Inside a diffusion pump, a small side jet of oil vapour has to drive the gas out into the exhaust pipe. Design its nozzle. Radii count from the pump's axis.

The vapour comes from an aluminium chimney with an outer radius of 75 mm and a wall of 1.5 mm, which will be drilled to take the nozzle. The exhaust pipe lies on the nozzle's axis: its bore is 35 mm and its mouth is at a radius of 108 mm. Gas must be able to enter the pipe round the jet. The chimney, with the nozzle fixed in it, is lowered into the pump through a flange with a bore of 213 mm. Most of the vapour is needed by three ring jets with 1,840 mm² in all, so the nozzle should take only a few per cent. It runs at about 200 °C in oil vapour. 30 a year.

How far the nozzle may reach is set by assembly: the flange's bore leaves a radius of 106.5 mm. The tip ends at 104 mm, so its corners pass with 2.3 mm to spare and then stands 4 mm short of the exhaust pipe's mouth. The jet blows straight in, and the gas has the rest of the 35 mm mouth round the 12 mm tube.

An 8 mm bore has 50 mm², about 3% of the three ring jets' area, so they keep nearly all of the vapour. The wall is 2 mm, enough to weld to the chimney's thin sheet.

The nozzle is 32 mm long. Its inner end stands 1.5 mm inside the chimney's wall, which gives the weld an edge. A plain tube is enough here, so it is sawn from 6061 aluminium, which welds to the aluminium chimney, and tumbled to take off the burrs.

CAD program (CadQuery, mm):

```python
"""Ejector nozzle. Blows into the mouth of the exhaust pipe.
Its inner end is z = 0, at a radius of 72 from the pump's axis; z points outward."""

import cadquery as cq

JET_PITCH = 68
JETS = [(75 - 25 * k, 572 + JET_PITCH * k) for k in range(3)]  # radius and top of each chimney
BELL_R = 104
EJECTOR = (12, 8)


def plain_ring(outer, inner, length):
    """A bush, spacer, washer or length of tube that stands on z = 0."""
    return cq.Workplane("XY").circle(outer / 2).circle(inner / 2).extrude(length)


result = plain_ring(*EJECTOR, BELL_R - JETS[0][0] + 3)
```
